Two identical jaws run side by side in a gripper's channel, 16 mm wide with its roof 18.5 mm below the mounting face. Design one. Offsets are from the channel's centre plane.

- Outer side: a bought cage of crossed 3 mm rollers, 30 mm long, centred 7.75 mm off and 22.5 mm down.
- Inner side: 2 mm needles, 6.8 mm long, stand between the jaws at the same level.
- A wedge on the gripper's axis, 5 mm thick and 6 mm long in the direction of travel, carries a 45 degree key, 2.7 mm thick and reaching 4.3 mm off. It crosses the axis 26.5 mm down with the jaw open and drives the jaw 6 mm.
- Under the wedge, a fixed plate 15 mm long, centred on the axis, closes the channel 28.5 mm down.
- An end plate at each end, on an M2 screw, keeps the rollers in.
- The finger, 15 mm wide, is held by an M3 screw along the travel, 33.5 mm down.
- Grip: 55 N, 34 mm below the rollers.
- The body is 40 mm long. 20,000 jaws a year.

The grip's moment is 55 x 34 = 1,870 N mm, so I want the rollers spread wide. The jaw is a bar 34 mm long that fills half the channel's width, not half its length. A lug at one end passes under the other jaw, so the finger sits central and both jaws can be the same part.

The outer face has a V-groove for the rollers, and the inner one a flat 1 mm off centre for the needles. Both are ground after case-hardening, which is why I choose 16MnCr5. The 45 degree keyway is 2.76 mm wide and open at both ends, so a wheel can run through it as well. A pocket beside it gives the wedge's head room over the full stroke.

The tightest place is where keyway and roller groove cross: 1.1 mm of steel is left between them. Small ledges at both ends carry the end plates. It is milled from bar.

The model, in CadQuery:

```python
"""B jaw."""

import math
import cadquery as cq

PITCH = {2: 0.4}
CORE = {2: 1.6}
CLEAR = {3: 3.4}  # ISO 273 medium
POINT = 140
GAP = 0.3  # between faces that must not touch
RIGHT = (1, 0, 0)
LEFT = (-1, 0, 0)
BACK = (0, 1, 0)

B_LENGTH = 40
B_END = B_LENGTH / 2
B_STROKE = 6
B_JAW_WIDTH = 15
B_SIDE_PLAY = 0.5
B_FLANK, B_WALL = B_JAW_WIDTH / 2, B_JAW_WIDTH / 2 + B_SIDE_PLAY
B_HEAD_LEVEL = 26.5
B_SLANT = (45, 0, B_HEAD_LEVEL)
B_KEY = 2.7
B_KEY_PLAY = 0.03
B_RELIEF_X, B_RELIEF_Y, B_KEYWAY_Y = (-3.2, 3.2 + B_STROKE), 2.56, 4.5  # room for the wedge in the jaw
B_JAW_X, B_JAW_Y, B_JAW_TOP, B_JAW_BOTTOM = (B_STROKE - B_END, B_END), 0.6, 18.8, 28.2
B_LUG_X, B_JAW_END, B_LUG_BOTTOM, B_FINGER_SCREW_LEVEL = 14, 20.5, 38.5, 33.5
B_ROLLER = (3, 2.8)
B_ROLLER_LEVEL = 22.5
B_ROLLER_Y = (B_FLANK + B_WALL) / 2
B_NEEDLE = (2, 6.8)
B_NEEDLE_LEDGE = B_ROLLER_LEVEL + B_NEEDLE[1] / 2 + 0.1
B_RETAINER_T, B_RETAINER_BOTTOM, B_RETAINER_SCREW = B_JAW_END - B_END, 27.2, (3.6, 24.5)
B_JAW_TAIL = B_JAW_X[0] - B_RETAINER_T


def plan(depth):
    """Sketches in x and y, at a depth under the mounting face; extrudes upward."""
    return cq.Workplane("XY", origin=(0, 0, -depth))


def side(y):
    """Sketches in x and depth; extrudes toward the back."""
    return cq.Workplane(cq.Plane(origin=(0, y, 0), xDir=RIGHT, normal=BACK))


def end(x):
    """Sketches in y and depth; extrudes toward the left."""
    return cq.Workplane(cq.Plane(origin=(x, 0, 0), xDir=BACK, normal=LEFT))


def slanted(angle, x, level):
    """Sketches across a line that rises to the right through x, level: y, and the height over the line; extrudes along it."""
    a = math.radians(angle)
    return cq.Workplane(cq.Plane(origin=(x, 0, -level), xDir=BACK, normal=(math.sin(a), 0, math.cos(a))))


def span(plane, u0, u1, v0, v1):
    """A rectangle by its limits."""
    return plane.moveTo((u0 + u1) / 2, (v0 + v1) / 2).rect(abs(u1 - u0), abs(v1 - v0))


def tapped(x, into, d, thread):
    """The thread, core and drill point of a tapped hole for a retainer screw."""
    r, core = d / 2, CORE[d] / 2
    deep = round(thread + 1.7 * PITCH[d], 1)
    tip = core * math.tan(math.radians(90 - POINT / 2))
    s = into[0]
    return (
        cq.Workplane("XY", origin=(x, B_RETAINER_SCREW[0], -B_RETAINER_SCREW[1]))
        .polyline([(0, 0), (0, r), (s * thread, r), (s * thread, core), (s * deep, core), (s * (deep + tip), 0)])
        .close()
        .revolve(360, (0, 0, 0), (1, 0, 0))
    )


# bar, with a ledge for a retainer at each end
jaw = (
    side(B_JAW_Y)
    .polyline([
        (B_JAW_X[0], B_JAW_TOP),
        (B_JAW_X[1], B_JAW_TOP),
        (B_JAW_X[1], B_RETAINER_BOTTOM),
        (B_JAW_END, B_RETAINER_BOTTOM),
        (B_JAW_END, B_LUG_BOTTOM),
        (B_LUG_X, B_LUG_BOTTOM),
        (B_LUG_X, B_JAW_BOTTOM),
        (B_JAW_TAIL, B_JAW_BOTTOM),
        (B_JAW_TAIL, B_RETAINER_BOTTOM),
        (B_JAW_X[0], B_RETAINER_BOTTOM),
    ])
    .close()
    .extrude(B_FLANK - B_JAW_Y)
)

# lug, which passes under the other jaw
jaw = jaw.union(
    span(side(0), B_LUG_X, B_JAW_END, B_JAW_BOTTOM + GAP, B_LUG_BOTTOM).extrude(B_FLANK, both=True)
)

# The square track of the rollers: half of it lies in the jaw.
jaw = jaw.cut(
    end(0)
    .moveTo(B_ROLLER_Y, B_ROLLER_LEVEL)
    .polygon(4, B_ROLLER[0] * math.sqrt(2))
    .extrude(B_LENGTH, both=True)
)
jaw = jaw.cut(
    span(end(0), 0, B_NEEDLE[0] / 2, B_JAW_TOP, B_NEEDLE_LEDGE).extrude(B_LENGTH, both=True)
)
jaw = jaw.cut(span(plan(B_JAW_BOTTOM), *B_RELIEF_X, 0, B_RELIEF_Y).extrude(B_JAW_BOTTOM))

# open keyway, which a wheel runs through
jaw = jaw.cut(
    span(slanted(*B_SLANT), 0, B_KEYWAY_Y, -B_KEY / 2 - B_KEY_PLAY, B_KEY / 2 + B_KEY_PLAY)
    .extrude(B_END, both=True)
)

# finger screw and retainer screws
jaw = jaw.cut(end(B_JAW_END).moveTo(0, B_FINGER_SCREW_LEVEL).circle(CLEAR[3] / 2).extrude(7))
for x, into in zip(B_JAW_X, (RIGHT, LEFT)):
    jaw = jaw.cut(tapped(x, into, 2, 3.8))

result = jaw
```
